- Front skin of the column beside an instrument's door, continuing over the roof and under the chin. It holds the control panel and the card reader.
- Datum: x forward from the rear face, y right from the middle, z up from the bench.
- Outer contour, shared with the adjoining covers: underside z 24, chin radius 22, front radius 800 about x -314, z 169, nose radius 47, roof at 19° through x 0, z 451.5.
- Side panels: inner faces at y -253.5 and -119.
- Rear roof sheet: ends 252 mm up the slope; gap 0.8 mm.
- Base plate: front edge x 454, underside z 25.5.
- Control panel, fitted from behind: face 96 x 176, corners 8, centre y -186.5, z 432.5; its flange is 10 mm wider each side.
- Card guide: 10 x 72, centre y -225, z 183; 2.2 mm screws at z 130 and 224.
- Cards are pushed in with an estimated 12 N.
- Yearly need: 300.

Chin, front, nose and roof are one strip of 1.5 mm steel DC01, so no joint crosses the face that the user sees. It is laser-cut, rolled to the 800 mm radius and bent, then welded between the side panels and powder-coated. At 300 a year this needs no large tool.

The strip is 134.5 mm wide, the distance between the side panels. At the bottom it returns to x 448, 6 mm under the front edge of the base plate.

The panel's opening is 96.4 x 176.8 mm, so the 96 x 176 face passes through. About 19 mm of steel stays on each side, enough for the whole 10 mm flange to be bonded behind it.

The card slot is 10.5 x 72.5 mm, 0.25 mm clear of the guide's four sides. Its corner radii are 0.5 mm, because the guide's corners are square: radii of 1 mm would foul them by 0.06 mm, and the powder coat would add to that. Bare steel clears the corners by 0.15 mm, and a usual coat of 0.08 mm leaves 0.07 mm. Two 2.7 mm holes pass the card reader's 2.2 mm screws from behind, so no heads show. Long cut edges are broken by 0.25 mm.

CAD program (build123d, mm):

```python
"""Column front."""

from math import asin, cos, degrees, radians, sin, sqrt
from build123d import *

Y = Vector(0, 1, 0)
Z = Vector(0, 0, 1)
CUT = Mode.SUBTRACT
UP = (Align.CENTER, Align.CENTER, Align.MIN)
EDGE_BREAK = 0.25  # on the cut edges that a hand meets
SHEET, BEND, GAP = 1.5, 3, 0.4  # BEND is the outer radius
HALF, FLOOR, REAR_TOP, ROOF = 255, 24, 451.5, 19
FRONT_C, FRONT_R, FRONT_ARC = Vector(-314, 169), 800, (27.8, -8.8)
NOSE_R, CHIN_R, CHIN_END = 47, 22, 448
SEAM_C, SEAM_R = Vector(-320, 168), 667
PANEL_Y, PANEL_Z, PANEL_SIZE = -186.5, 432.5, (96, 176)
CARD_Y = -225
CARD_Z = 177
CARD_UP = 6
MID, CHAMBER = 64, 363
LEFT = MID - CHAMBER / 2


def way(angle):
    return Vector(cos(radians(angle)), sin(radians(angle)))


def meet(p, a, q, b):
    """Where the line through p at angle a meets the line through q at angle b."""
    return p + way(a) * ((q - p).cross(way(b)).Z / way(a).cross(way(b)).Z)


def arc_x(z, centre=FRONT_C, r=FRONT_R):
    return centre.X + sqrt(r * r - (z - centre.Y) ** 2)


def both(v):
    return -v, v


def side(y):
    """The plane for a side view at y; it extrudes toward -y."""
    return Plane.XZ.offset(-y)


def on_front(y, z, centre=FRONT_C, r=FRONT_R):
    """The plane that touches the curved front at y, z: x to the right, y up, z outward."""
    n = way(degrees(asin((z - centre.Y) / r)))
    return Plane((arc_x(z, centre, r), y, z), x_dir=Y, z_dir=(n.X, 0, n.Y))


def flipped(places, z=0):
    return [p * Pos(0, 0, z) * Rot(180, 0, 0) for p in places]


def lifted(places, z):
    return [p * Pos(0, 0, z) for p in places]


EAVE = Vector(0, REAR_TOP)
UNDER_EAVE = EAVE + way(ROOF - 90) * BEND
SEAM_ALONG = (SEAM_C - UNDER_EAVE).dot(way(ROOF)) + sqrt(SEAM_R**2 - (SEAM_C - UNDER_EAVE).dot(way(ROOF + 90)) ** 2)
PANEL = on_front(PANEL_Y, PANEL_Z)
CARD_SLOT = on_front(CARD_Y, CARD_Z)
CARD_BOLTS = flipped([CARD_SLOT.location.inverse() * on_front(CARD_Y, CARD_Z + v).location for v in both(47)])


def rounds(places, d, z0, z1, mode=Mode.ADD):
    with Locations(*lifted(places, min(z0, z1))):
        Cylinder(d / 2, abs(z1 - z0), align=UP, mode=mode)


def bore(places, d, z0, z1):
    rounds(places, d, z0, z1, CUT)


def flank(points, t=SHEET):
    """The section of a bent sheet: its outer line turns left at each point (u, v, outer radius)."""
    corners, radii = [Vector(*p[:2]) for p in points], [p[2] for p in points[1:-1]]
    normals = [Z.cross(b - a).normalized() for a, b in zip(corners, corners[1:])]
    inner = [p + (m + n) * (t / (1 + m.dot(n))) for p, m, n in zip(corners, normals[:1] + normals, normals + normals[-1:])]
    with BuildSketch() as section:
        with BuildLine():
            FilletPolyline(*corners, radius=radii)
            FilletPolyline(*inner, radius=[r - t for r in radii])
            Line(corners[0], inner[0])
            Line(corners[-1], inner[-1])
        make_face()
    return section.sketch


def bent(plane, points, length, t=SHEET):
    add(Solid.extrude(plane * flank(points, t).face(), plane.z_dir * length))


def brushed(sheet, edge, drawn=lambda e: e.length > 35):
    """A sheet with the cut edges of both its faces broken; with edge 0, as it leaves laser and brake."""
    skins = sheet.faces().filter_by(lambda f: 2 * f.area > SHEET * sum(e.length for e in f.edges()))
    edges = [e for f in skins for e in f.edges()]
    rims = [e for e in edges if edges.count(e) == 1 and drawn(e)]
    return chamfer(rims, edge) if edge else sheet


def front_corner(a, b):
    """The corner between the front's tangents at angles a and b, with the front's radius."""
    p = meet(FRONT_C + way(a) * FRONT_R, a + 90, FRONT_C + way(b) * FRONT_R, b + 90)
    return p.X, p.Y, FRONT_R


def front_level(a, z):
    """Where the front's tangent at angle a reaches the height z."""
    return tuple(meet(FRONT_C + way(a) * FRONT_R, a + 90, Vector(0, z), 0))[:2]


NOSE = (*tuple(meet(EAVE, ROOF, FRONT_C + way(FRONT_ARC[0]) * FRONT_R, FRONT_ARC[0] + 90))[:2], NOSE_R)
CHIN = (*front_level(FRONT_ARC[1], FLOOR), CHIN_R)
SEAM_TOP = tuple(EAVE + way(ROOF) * (SEAM_ALONG + GAP))[:2]
edge = EDGE_BREAK

with BuildPart() as skin:
    bent(side(LEFT - SHEET), [(CHIN_END, FLOOR), CHIN, front_corner(*FRONT_ARC), NOSE, SEAM_TOP], HALF + LEFT - 2 * SHEET)
    with BuildSketch(PANEL):
        RectangleRounded(PANEL_SIZE[0] + GAP, PANEL_SIZE[1] + 2 * GAP, 8 + GAP / 2)
    with BuildSketch(CARD_SLOT):
        with Locations((0, CARD_UP)):
            RectangleRounded(10.5, 72.5, 0.5)  # the card guide's corners are square
    extrude(amount=-10, mode=CUT)
    bore([CARD_SLOT.location * p for p in CARD_BOLTS], 2.7, -3, 3)

result = brushed(skin.part, edge)
```
